- A cover for the hand end of a trailer's parking brake lever, which is cut from flat steel plate.
- Lever end: 7.94 mm thick and 22 mm wide, with a fully rounded tip.
- Its centreline, in mm from the start of the curved end: (0, 0), (-4, 75), (53, 159), with a bend of 110 mm radius at the middle point.
- The cover may begin 2 mm above that start; below it the lever has another shape.
- A person pulls or pushes with up to 400 N, often with wet or gloved hands.
- It must not slide off in use, and must go on after the lever is mounted.
- Outdoors all year: sun, rain, frost.
- 300 a year.

A bare 8 mm plate edge cuts into the hand at 400 N, so the cover has to thicken and round it. A wall of 3.3 mm all round makes the moulded section 27.6 x 13.5 mm, with R4 along the edges.

The lever is curved, so a rigid sleeve couldn't be pushed on. EPDM stretches round the bend and stands sun and frost. The cavity follows the lever's outline but is 1 mm smaller across width and thickness, 21 x 6.94 mm. Moulded rubber varies by some 0.3 mm and the plate's thickness by about as much, so a cavity only 0.06 mm smaller could sit loose and let the cover slide off; at 1 mm, at least 0.4 mm of squeeze is left. The rubber stretches by about 7% and goes on with soapy water. The bend helps to hold it; the pull-off force is to be tested. The tip is closed, which stops the cover from sliding further down and covers the plate's end.

It is pressed in a mould round a steel blade of the lever's shape, but 21 x 6.94 mm in section. The blade is drawn out through the open lower end, and the rubber gives way to the curve.

The part in FreeCAD (millimetres):

```python
"""Handbrake grip. The origin is the lever's pivot, in the middle of the plate's thickness; the curved end starts at (-49, 335)."""

from math import sin, tan

import FreeCAD as App
import Part
from FreeCAD import Vector

HEAVY = 7.94
GRIP_WALL = 2.8  # from the lever's faces to the outside; the moulded wall is thicker by half of PUSH_FIT
GRIP_MOUTH = 337
GRIP_LINE, GRIP_BEND, GRIP_HALF = [(-49, 335), (-53, 410), (4, 494)], 110, 11
PUSH_FIT = 1  # the cavity is so much smaller than the lever both ways, and the rubber stretches over it


def lever_top(grow, thickness):
    """The lever's curved end, under the grip."""
    r = GRIP_HALF + grow
    start, corner, end = [Vector(x, y, -thickness / 2) for x, y in GRIP_LINE]
    back, ahead = (start - corner).normalize(), (end - corner).normalize()
    inward = (back + ahead).normalize()
    half = back.getAngle(ahead) / 2

    # Centre line of the bend
    bend_start = corner + back * (GRIP_BEND / tan(half))
    bend_mid = corner + inward * (GRIP_BEND / sin(half) - GRIP_BEND)
    bend_end = corner + ahead * (GRIP_BEND / tan(half))
    centre = corner + inward * (GRIP_BEND / sin(half))

    # Offsets from the centre line towards the centre of the bend
    n1 = (centre - bend_start).normalize() * r
    n2 = (centre - bend_end).normalize() * r
    mid = inward * r

    edges = [
        Part.LineSegment(start + n1, bend_start + n1),
        Part.Arc(bend_start + n1, bend_mid + mid, bend_end + n2),
        Part.LineSegment(bend_end + n2, end + n2),
        Part.Arc(end + n2, end + ahead * r, end - n2),
        Part.LineSegment(end - n2, bend_end - n2),
        Part.Arc(bend_end - n2, bend_mid - mid, bend_start - n1),
        Part.LineSegment(bend_start - n1, start - n1),
        Part.Arc(start - n1, start + back * r, start + n1),
    ]
    face = Part.Face(Part.Wire([e.toShape() for e in edges]))
    return face.extrude(Vector(0, 0, thickness))


grip = lever_top(GRIP_WALL, HEAVY + 2 * GRIP_WALL)
rims = [e for e in grip.Edges if abs(e.CenterOfMass.z) > HEAVY / 2]
grip = grip.makeFillet(4, rims)
grip = grip.cut(lever_top(-PUSH_FIT / 2, HEAVY - PUSH_FIT))
grip = grip.cut(Part.makeBox(80, GRIP_MOUTH - 300, 40, Vector(-80, 300, -20)))

result = grip
Part.show(result)
```
